A ball nut's piston slides in an aluminium barrel and must not turn. Two opposite sliders on the piston run in slots along the barrel; design the slider.

Radii are from the cylinder's axis:
- The piston has a flat pocket, 38 mm long and 20 mm wide with 3.5 mm corners, its floor at 50 mm. Two M5 threads lie in it, 20 mm apart lengthwise.
- The barrel's bore is 57.5 mm in radius. The slot is 20.2 mm wide, its bottom at 61.4 mm.
- The pair resists up to 150 N m, about 1.3 kN on each slider.
- Stroke 600 mm at up to 0.5 m/s, greased through the slot.
- The anodised slot must not be scored.
- 240 a year.

An anodised slot that must not be scored calls for a plastic slider. Acetal is stiff, slides well with grease and is easily milled from flat stock; 240 a year don't justify a mould.

The key is 37.7 x 19.9 mm with 3.5 mm corners, so it drops into its pocket, which takes the side force. It runs with 0.3 mm of play in the slot. At 11 mm thick its top is at 61 mm, 0.4 mm short of the slot's bottom.

About 4.4 mm of its height bears on the slot's side, over 30.7 mm of straight length. At 1.3 kN that is 9 to 10 MPa, which occurs only at the drive's peak.

The M5 heads sit in counterbores 5.5 mm deep, 0.5 mm below the surface, so steel doesn't touch the barrel as the key wears. 5.5 mm of acetal remains under them.

The model, in OpenSCAD:

```openscad
// Guide key. Its underside, at z = 0, lies on the pocket's floor, 50 mm from the cylinder's axis; x runs along the cylinder and z outward.

$fn = 96;

CLEAR = 5.5; // M5
CBORE = 10;
GUIDE_KEY_LENGTH = 38;
GUIDE_KEY_WIDE = 20;
GUIDE_KEY_CORNER = 3.5;
GUIDE_KEY_THICK = 11;
GUIDE_KEY_SCREWS = 20;
GUIDE_KEY_SIZE = [GUIDE_KEY_LENGTH - 0.3, GUIDE_KEY_WIDE - 0.1];
GUIDE_KEY_SINK = 5.5;
eps = 0.01;

module rounded_rectangle(size, r) {
    offset(r = r)
        square([size[0] - 2 * r, size[1] - 2 * r], center = true);
}

module counterbore_hole() {
    translate([0, 0, -eps])
        cylinder(d = CLEAR, h = GUIDE_KEY_THICK + 2 * eps);
    translate([0, 0, GUIDE_KEY_THICK - GUIDE_KEY_SINK])
        cylinder(d = CBORE, h = GUIDE_KEY_SINK + eps);
}

module key() {
    difference() {
        linear_extrude(height = GUIDE_KEY_THICK)
            rounded_rectangle(GUIDE_KEY_SIZE, GUIDE_KEY_CORNER);
        for (x = [-GUIDE_KEY_SCREWS / 2, GUIDE_KEY_SCREWS / 2])
            translate([x, 0, 0])
                counterbore_hole();
    }
}

key();
```
